This spring tells a hoverboard that a foot is on it: a plunger pushes it down, and it must interrupt a light beam and return when the foot leaves. Measure down from the lower face of a metal boss, on the spring's axis. The boss is 25 mm across with an 18 mm hole, through which the 10 mm plunger comes; it rests at 0 and travels 3 mm. A ring screwed on from below has a seat 24.1 mm across and 1.2 mm deep, and a 20 mm opening down to 6 mm. The light gate begins at 16.5 mm, its slot is 5 mm wide and ends at 24 mm, and the beam crosses at 18.8 mm. The beam should break at half travel. 400,000 are needed a year, for damp outdoor use.

Spring, seal and flag can be one piece of pressed natural rubber, which leaves nothing to corrode or come apart.

The plunger stands on a post 8 mm across. A web 0.8 mm thick joins the post to an outer skirt. As the post goes down, web and skirt first bend straight: along their middle they are 6.2 mm long from rim to post, and they are taut after about 1.6 mm. Over the rest of the travel they stretch to 7.3 mm, by about 17%, while natural rubber breaks only at several times its length. So the travel comes from bending and stretching a thin wall, not from squeezing solid rubber. The rim is 1.5 mm thick in a 1.2 mm seat, and that squeeze holds and seals it.

The flag's tip is at 17.3 mm at rest, 1.5 mm above the beam, so it cuts the beam at half of the 3 mm. At full travel it is at 20.3 mm, well short of the slot's end. The flag is round, 3 mm at the tip, with 1 mm free on each side. It works however the piece is turned when fitted.

The part in build123d (millimetres):

```python
"""Foot trigger. A rubber spring with a thin web that bends and stretches: the plunger stands on its middle, and its round flag, which fits the gate however it is turned, cuts the beam at half travel."""

import math
from build123d import *

DRAFT = 1.5
PAD_TRAVEL = 3
SENSOR_Z = -27
BEAM_HEIGHT = 8.2
FLAG_D = 3


def pins(places, d, tip, root, draft=DRAFT):
    """Round bosses or cored holes along z, d across at the tip and thicker toward the root."""
    length = abs(root - tip)
    planes = [Plane((p[0], p[1], tip), x_dir=(0.8, 0.6, 0), z_dir=(0, 0, root - tip)) for p in places]
    if not draft:
        return [Solid.make_cylinder(d / 2, length, plane) for plane in planes]
    return [Solid.make_cone(d / 2, d / 2 + length * math.tan(math.radians(draft)), length, plane) for plane in planes]


def turned(profile):
    """A round body about z from (radius, z) corners."""
    return Solid.revolve(Face(Wire.make_polygon([(r, 0, z) for r, z in profile])), 360, Axis.Z)


with BuildPart() as trigger:
    add(turned([(0, 0), (4, 0), (4.1, -3.2), (5, -4.2), (7.2, -4.2), (8.3, -3.1), (8.6, 0), (11.8, 0), (11.8, -1.5), (9.3, -1.5), (9.1, -3.5), (7.6, -5), (4.6, -5), (3.6, -6), (0, -6)]))
    add(pins([(0, 0)], FLAG_D, SENSOR_Z + BEAM_HEIGHT + PAD_TRAVEL / 2, -5, 1))

result = trigger.part
```
